- Joins the foot of a motion platform's leg to the base. The leg swings on a cross pin; this part turns in a fixed housing, about an axis square to that pin.
- Datum: the pin's axis. Distances run along the turning axis.
- Two tapered roller bearings, back to back, bore 25 mm, sit at 44 to 56 mm and 76 to 88 mm, with a loose spacer between them. An M25 × 1.5 locknut, 9 mm high, follows at 88 mm. The housing's bore ends at 99.5 mm.
- A seal lip for Ø30 runs at 39 to 43 mm, inside a ring of 31 mm bore.
- The pin runs in two bushes pressed in from both sides: Ø19.05, 11 mm long, with flanges Ø29 × 1.3 mm. The leg's fork has a 27 mm gap, and its floor is 18 mm from the pin's axis.
- Load at the pin: 4.1 kN across the turning axis, reversing.
- 360 a year, indoors, in dust.

The load bends the part most where the first bearing's shoulder starts, 44 mm from the pin. I turn the stem from 42CrMo4 and mill the knuckle.

- **Stem:** Ø25 for bearings and nut, with a Ø30 collar that serves as both shoulder and seal track. A 1 mm radius in a Ø23.6 undercut lets the bearing seat fully without a sharp corner. Stress there is 4,100 × 44 / 1,290 = 140 MPa, modest for this steel.
- **Thread end:** a 3 mm relief from 86 to 89 mm gives the threading tool its run-out and lets the nut press on the bearing. The shaft ends at 98 mm, 1.5 mm short of the bore's end.
- **Knuckle:** 24 mm wide. With two 1.3 mm flanges that makes 26.6 mm, so 0.4 mm of play is left in the fork. Its 15 mm radius clears the fork's floor by 3 mm and leaves 5.5 mm of steel round the Ø19 bush hole.
- **Neck:** Ø25, which passes between the ears.

The part in FreeCAD (millimetres):

```python
"""Lower shaft."""

import math
import FreeCAD as App
import Part
from FreeCAD import Vector

RELIEF = 3
LEAD_IN = 0.5
LOWER_SETBACK = 34
TAPER_BORE = 25
TAPER_W = 12
RING_L = 10
SPACER_L = 20
NECK_D = 25
COLLAR_D = 30
UNDERCUT_R, UNDERCUT_DEPTH, UNDERCUT_W = 1, 0.7, 3.5  # at the shaft's bearing shoulder, where 4.1 kN on the pin bend it with 140 MPa
TAPER_1 = RING_L  # these from the housing's face, which is LOWER_SETBACK from the pin's axis
TAPER_2 = TAPER_1 + TAPER_W + SPACER_L
TAPER_END = TAPER_2 + TAPER_W
SHAFT_END = TAPER_END + 10
KNUCKLE_W = 24
KNUCKLE_TAIL = 13.5
LOWER_R = 15
BUSH_D = 19
UNDERCUT_D = TAPER_BORE - 2 * UNDERCUT_DEPTH
SHAFT_COLLAR = [(NECK_D, -5), (COLLAR_D, 0), (COLLAR_D, TAPER_1, LEAD_IN)]
SHAFT_UNDERCUT = [(UNDERCUT_D, TAPER_1), (UNDERCUT_D, TAPER_1 + 1.5 * UNDERCUT_R), (TAPER_BORE, TAPER_1 + UNDERCUT_W)]
SHAFT_RELIEF = [(TAPER_BORE, TAPER_END + 1 - RELIEF), (TAPER_BORE - 2.3, TAPER_END + 1 - RELIEF), (TAPER_BORE - 2.3, TAPER_END + 1), (TAPER_BORE, TAPER_END + 1)]
SHAFT_STEM = [*SHAFT_COLLAR, *SHAFT_UNDERCUT, *SHAFT_RELIEF, (TAPER_BORE, SHAFT_END, 1)]


def stem_section(setback):
    return [(d, z + setback, *edge) for d, z, *edge in SHAFT_STEM]


def chamfered(outside):
    """The corners of a half section as (radius, height), with its chamfers worked in."""
    loop, points = [*outside, (0, outside[-1][1]), (0, outside[0][1])], []
    for k, (d, z, *edge) in enumerate(loop):
        here = Vector(d / 2, z, 0)
        towards = [(Vector(n[0] / 2, n[1], 0) - here).normalize() * edge[0] for n in (loop[k - 1], loop[(k + 1) % len(loop)])] if edge else [Vector()]
        points += [((here + t).x, (here + t).y) for t in towards]
    return points


def knuckle_outline(r):
    """Round about the pin, with two tangents that run back to the neck."""
    lean = math.atan2(KNUCKLE_TAIL, r + 1) + math.acos(r / math.hypot(r + 1, KNUCKLE_TAIL))
    x, z = r * math.cos(lean), r * math.sin(lean)
    arc = Part.Arc(Vector(x, 0, z), Vector(-r, 0, 0), Vector(x, 0, -z)).toShape()
    tail = Part.makePolygon([Vector(x, 0, -z), Vector(r + 1, 0, -KNUCKLE_TAIL), Vector(r + 1, 0, KNUCKLE_TAIL), Vector(x, 0, z)])
    return Part.Face(Part.Wire([arc, *tail.Edges]))


def pin_hole(d, width):
    """Right through, with a lead-in at both mouths."""
    points = [
        Vector(0, -width / 2, 0),
        Vector(d / 2 + LEAD_IN, -width / 2, 0),
        Vector(d / 2, -width / 2 + LEAD_IN, 0),
        Vector(d / 2, width / 2 - LEAD_IN, 0),
        Vector(d / 2 + LEAD_IN, width / 2, 0),
        Vector(0, width / 2, 0),
    ]
    section = Part.Face(Part.makePolygon([*points, points[0]]))
    return section.revolve(Vector(0, 0, 0), Vector(0, 1, 0), 360)


r = LOWER_R
setback = LOWER_SETBACK

knuckle = knuckle_outline(r).translated(Vector(0, -KNUCKLE_W / 2, 0)).extrude(Vector(0, KNUCKLE_W, 0))

points = [Vector(height, radius, 0) for radius, height in chamfered([(NECK_D, r + 1), *stem_section(setback)])]
stem = Part.Face(Part.makePolygon([*points, points[0]])).revolve(Vector(0, 0, 0), Vector(1, 0, 0), 360)
undercut_edges = [
    e for e in stem.Edges
    if isinstance(e.Curve, Part.Circle)
    and abs(e.Curve.Center.x - (setback + TAPER_1)) < 1e-4
    and abs(e.Curve.Radius - UNDERCUT_D / 2) < 1e-4
]
stem = stem.makeFillet(UNDERCUT_R, undercut_edges)

result = knuckle.fuse(stem).cut(pin_hole(BUSH_D, KNUCKLE_W)).removeSplitter()
Part.show(result)
```
